A 300 L plastic tank stands loose on a flat stainless tray on a moving robot. Two of these parts hold the tank's foot at the tray's far corners; 200 are needed a year.

Datum: the tray's centreline and top face; y runs towards the far end, where the tray's edge is at y = 312 mm.

- Tank foot: sides at x = ±267 mm, far end at y = 250 mm, upright corners of 61 mm radius. It needs 4 mm of play at the sides and 8 mm at the end, as it swells with heat.
- Trough: moulded on the tank, it leaves the far end over the tray between x = 65 and 185 mm, with 16 mm fillets where it starts.
- Overhang: above the far end the tank juts out 134 mm over the tray.
- Load: braking pushes the full tank forward with about 430 N.
- Spilt pesticide.

The trough decides the length. A leg that holds the tank's end must stop before it, so each leg is only 76 mm long at its foot. With the tank in the middle, that leaves about 10 mm sideways to the trough's fillet.

The part is one strip of 2 mm stainless 304, laser-cut, rolled to a quarter circle and welded to the tray. The inside radius is 65 mm, 4 mm over the tank's own, so the play carries on round the corner. The curve also stiffens the thin strip.

It is 58 mm high, well below the overhang. The ends slant back to 68 mm at the top. Both legs are equal, so one piece fits left and right.

CAD program (CadQuery, mm):

```python
"""Far tray corner.

The origin is where the outer faces of the two legs would meet, at the foot; the legs run along +x and +y.
On the tray this point lies at x = 273 or -273, y = 260, z = 0, and the part is turned about z
so that one leg runs towards the centreline and the other away from the far end.
"""

import cadquery as cq

TRAY_T = 2
KEEPER_H = 58
FAR_KEEPER_REACH = (76, 68)
TANK_R = 65


def slope_legs(body, reach, height, depth):
    """Slants both ends of a corner piece whose legs run along +x and +y."""
    for plane in ("XZ", "YZ"):
        wedge = (
            cq.Workplane(plane)
            .polyline([(reach[0], 0), (reach[0] + 20, 0), (reach[0] + 20, height), (reach[1], height)])
            .close()
            .extrude(depth, both=True)
        )
        body = body.cut(wedge)
    return body


reach = FAR_KEEPER_REACH

far = reach[0] + 5
bend = TANK_R + TRAY_T
corner = (
    cq.Workplane("XY")
    .moveTo(0, far)
    .lineTo(0, bend)
    .tangentArcPoint((bend, 0), relative=False)
    .lineTo(far, 0)
    .lineTo(far, TRAY_T)
    .lineTo(bend, TRAY_T)
    .tangentArcPoint((TRAY_T, bend), relative=False)
    .lineTo(TRAY_T, far)
    .close()
    .extrude(KEEPER_H)
)

result = slope_legs(corner, reach, KEEPER_H, 2 * TRAY_T)
```
